In a pneumatic gripper one upright piston moves two jaws apart and together through this part. Heights count from its underside with the jaws closed. Each jaw has a slanted T-slot at 35.5 degrees to the vertical, 14.5 mm wide behind a 7.5 mm mouth. Square to the slope from the centre of the underside, the slot's pulling flank lies at 9.14 mm and its pushing flank at 13.46 mm. The lips beside the mouth begin at 4.95 mm and end at the pulling flank. The jaw's top is at 4.8 mm.

Above is a pocket 45 x 14.8 mm with its roof at 6.8 mm, then a 12 mm guide bore with an O-ring up to 13.8 mm. The piston's 12 mm socket, also with an O-ring, ends at 31.8 mm, and an M6 screw reaches 7.8 mm below that. The stroke is 14 mm down, with up to 980 N of pull and 1,050 N of push. It is fitted from below, into loose jaws. 1,500 a year, greased.

Pull, push and sliding all meet on small flanks, so I choose O1 tool steel, milled from flat bar, hardened and ground. Head and rod are one piece, which leaves no joint inside the narrow head.

Each half of the head has a groove in both sides, leaving a 7 mm web and a T-shaped wing 14 mm wide. The grooves are 4.5 mm wide and open sideways, so a 4 mm wheel can pass through and grind the pulling flanks. Those lie at 9.2 mm, the pushing ones at 13.4 mm, for 0.06 mm of play each.

Closed, 4.8 mm of height is engaged. At 980 N, reckoned without friction, each wing takes about 840 N on 38 mm², some 22 MPa.

The wings' upper ends stand upright instead of following the slope, and are chamfered and flared, so they find the loose jaws' slots. The 11.95 mm rod tapers at its end to pass the O-rings unharmed, and is tapped M6 to 9.5 mm.

CAD program (CadQuery, mm):

```python
"""Wedge hook. Head with two T-shaped wings that taper to a nose, in one piece with the piston rod"""

from math import atan2, cos, degrees, radians, sin, tan
import cadquery as cq

DRILL_POINT = 140
PITCH = {2: 0.4, 2.5: 0.45, 3: 0.5, 4: 0.7, 5: 0.8, 6: 1}

JAW_STROKE = 10
PISTON_STROKE = 14
WEDGE_ANGLE = degrees(atan2(JAW_STROKE, PISTON_STROKE))
WEDGE_SIN, WEDGE_COS = sin(radians(WEDGE_ANGLE)), cos(radians(WEDGE_ANGLE))
WEDGE_Z, WEDGE_HEIGHT, WEDGE_WIDTH, WEB_WIDTH = 16.2, 6.5, 14, 7
CORE_FLANK, PULL_FLANK, PUSH_FLANK = 4.7, 9.2, 13.4
WING_RISE, WING_CHAMFER, WING_FLARE = 4, 0.5, 0.7
WING_FOOT = PUSH_FLANK / WEDGE_COS
WING_TIP = WING_FOOT + WING_RISE * JAW_STROKE / PISTON_STROKE
ROD_BORE, ROD_PLAY, ROD_END_Z = 12, 0.05, 48
ROD_D, ROD_TOP = ROD_BORE - ROD_PLAY, ROD_END_Z - WEDGE_Z
ROD_THREAD, ROD_TAP_DEPTH = 6, 9.5
SEAL_LEAD, SEAL_LEAD_ANGLE = 0.8, 30
SEAL_LEAD_WIDTH = SEAL_LEAD * tan(radians(SEAL_LEAD_ANGLE))


def flank_x(size, z):
    """Where the flank of that size lies at z above the wedge's underside."""
    return (size + z * WEDGE_SIN) / WEDGE_COS


def wing_flare():
    """Both ends of the lead-in at the top of a pulling flank."""
    low = WEDGE_HEIGHT - WING_FLARE
    return [(flank_x(PULL_FLANK, low), low), (flank_x(PULL_FLANK, WEDGE_HEIGHT) + WING_FLARE, WEDGE_HEIGHT)]


def point_length(d):
    return d / 2 / tan(radians(DRILL_POINT / 2))


def core_d(thread):
    return thread - PITCH[thread]


def core_depth(thread, tap_depth):
    return tap_depth + 2 * PITCH[thread]


def tap(z, thread, depth):
    """Tapped blind hole down from z, ending in the drill's point."""
    core_r, core_end = core_d(thread) / 2, z - core_depth(thread, depth)
    return (
        cq.Workplane("XZ")
        .polyline([
            (0, z), (thread / 2, z), (thread / 2, z - depth), (core_r, z - depth),
            (core_r, core_end), (0, core_end - point_length(core_d(thread))),
        ])
        .close()
        .revolve(360, (0, 0), (0, 1))
    )


half = [(WING_FOOT, 0), (WING_TIP, WING_RISE), (WING_TIP, WEDGE_HEIGHT)]
wedge = (
    cq.Workplane("XZ")
    .polyline(half + [(-x, z) for x, z in reversed(half)])
    .close()
    .extrude(WEDGE_WIDTH / 2, both=True)
)

grooves = (
    cq.Workplane("XZ")
    .workplane(offset=WEB_WIDTH / 2)
    .polyline([
        (flank_x(CORE_FLANK, 0), 0), (flank_x(PULL_FLANK, 0), 0),
        *wing_flare(), (flank_x(CORE_FLANK, WEDGE_HEIGHT), WEDGE_HEIGHT),
    ])
    .close()
    .extrude((WEDGE_WIDTH - WEB_WIDTH) / 2)
    .mirror("XZ", union=True)
    .mirror("YZ", union=True)
)
wedge = wedge.cut(grooves)

wedge = (
    wedge.faces(">Z")
    .edges()
    .filter(lambda e: abs(e.Center().x) > wing_flare()[1][0] + 0.01)
    .chamfer(WING_CHAMFER)
)

rod = (
    cq.Workplane("XZ")
    .polyline([
        (0, WEDGE_HEIGHT), (ROD_D / 2, WEDGE_HEIGHT), (ROD_D / 2, ROD_TOP - SEAL_LEAD),
        (ROD_D / 2 - SEAL_LEAD_WIDTH, ROD_TOP), (0, ROD_TOP),
    ])
    .close()
    .revolve(360, (0, 0), (0, 1))
)

result = wedge.union(rod).cut(tap(ROD_TOP, ROD_THREAD, ROD_TAP_DEPTH))
```
